This mount holds an action camera of up to 35 g on top of a small drone. Datum: craft centre, z = 0 on the frame plate, nose toward −y. The camera's foot has two standard fingers, 15 mm round and 3 mm thick. It hinges on an M5 bolt along x at y −34, z 11.3; the nut is 8 mm across flats and must not turn. M2 screws are available at (±11, −37.7) and at (0, −27.6), the last driven from straight above. A thin camera lead crosses the front edge near x = 4, at about y −42. In a 10 g bump the camera pulls with 3.4 N in any direction, about 20 mm above the bolt. Hirers tighten the bolt hard. 1,500 a year.

Bumps come from every side, and a layered print would split at the finger roots. PA12 sintered from powder is nearly as strong across its layers as along them, and needs no mould.

Three fingers enclose the camera's two. The middle one is 3 mm thick, the outer ones 4.2 mm, and the gaps 3.3 mm. The gap floors are hollowed to 8 mm radius about the bolt, so the 7.5 mm camera fingers swing with 0.5 mm to spare. A hexagon pocket of 8.3 mm holds the nut.

The bump gives 3.4 × 27.5 = 94 N mm at the roots. Sideways is the worst direction: one 3 mm finger alone, 8.9 mm deep at its root, would see 94 / 13.4 = 7 MPa.

The base is 3.8 mm thick, with ears for the front screws. A 4.3 mm well behind the middle finger lets the key reach the rear screw, and a notch passes the lead.

The model, in CadQuery:

```python
"""Action mount."""

import math

import cadquery as cq

INNER_POST = 27.6
PRINTED_HOLE, HEAD_ROOM = 2.4, 4.3
LEAD_X = 4.1
MOUNT_Y, MOUNT_H, FINGER_R, FINGER_T, FINGER_GAP, MOUNT_W, MOUNT_BOLT, MOUNT_NUT = -34, 11.3, 5.7, 3, 3.3, 18, 5.3, 8.3
MOUNT_BASE, MOUNT_FRONT, MOUNT_SEAT, MOUNT_EAR = 3.8, -41.6, 2.4, (11, -37.7)
MATE_D, MATE_PLAY = 15, 0.5  # the camera's two fingers, after the GoPro standard, and their room above the floor of the gaps
MOUNT_EARS = [MOUNT_EAR, (-MOUNT_EAR[0], MOUNT_EAR[1])]


def head_point(angle):
    """A point (y, z) on the round head of a finger."""
    a = math.radians(angle)
    return (MOUNT_Y + FINGER_R * math.cos(a), MOUNT_H + FINGER_R * math.sin(a))


mount = (
    cq.Workplane("XY")
    .polyline([(MOUNT_W / 2, MOUNT_FRONT), (MOUNT_W / 2, MOUNT_Y + 3.2), (2.6, -INNER_POST + 3.2), (-2.6, -INNER_POST + 3.2),
               (-MOUNT_W / 2, MOUNT_Y + 3.2), (-MOUNT_W / 2, MOUNT_FRONT)])
    .close()
    .extrude(MOUNT_BASE)
    .edges("|Z").edges("<Y").fillet(1.5)
    .edges("|Z").edges(">Y").fillet(2)
)
ears = cq.Workplane("XY").center(0, MOUNT_EAR[1]).slot2D(2 * MOUNT_EAR[0] + 5.2, 5.2).extrude(MOUNT_BASE)
lead = cq.Workplane("XY").center(LEAD_X, MOUNT_FRONT).rect(5, 4).extrude(MOUNT_BASE)  # way for the camera's lead
mount = mount.union(ears).cut(lead)

side = MOUNT_W / 2 - FINGER_T / 2 - FINGER_GAP
for start, thick in ((-MOUNT_W / 2, side), (-FINGER_T / 2, FINGER_T), (FINGER_T / 2 + FINGER_GAP, side)):
    finger = (
        cq.Workplane("YZ", origin=(start, 0, 0))
        .moveTo(*head_point(-25))
        .threePointArc(head_point(77.5), head_point(180))
        .lineTo(MOUNT_Y - FINGER_R, MOUNT_BASE)
        .lineTo(MOUNT_Y + 3.2, MOUNT_BASE)
        .close()
        .extrude(thick)
    )
    mount = mount.union(finger)

for s in (1, -1):
    gap = (
        cq.Workplane("YZ", origin=(s * (FINGER_T + FINGER_GAP) / 2, MOUNT_Y, MOUNT_H))
        .circle(MATE_D / 2 + MATE_PLAY)
        .extrude(FINGER_GAP / 2, both=True)
    )
    mount = mount.cut(gap)

bolt = cq.Workplane("YZ", origin=(0, MOUNT_Y, MOUNT_H)).circle(MOUNT_BOLT / 2).extrude(MOUNT_W, both=True)
nut = (
    cq.Workplane(cq.Plane(origin=(MOUNT_W / 2, MOUNT_Y, MOUNT_H), xDir=(0, 0, 1), normal=(1, 0, 0)))
    .polygon(6, MOUNT_NUT / math.cos(math.radians(30)))
    .extrude(-2.4)
)
screws = cq.Workplane("XY").pushPoints(MOUNT_EARS + [(0, -INNER_POST)]).circle(PRINTED_HOLE / 2).extrude(MOUNT_BASE)
# room for the rear screw's head and its driver
head_room = cq.Workplane("XY", origin=(0, -INNER_POST, MOUNT_SEAT)).circle(HEAD_ROOM / 2).extrude(2 * MOUNT_H)

result = mount.cut(bolt).cut(nut).cut(screws).cut(head_room)
```
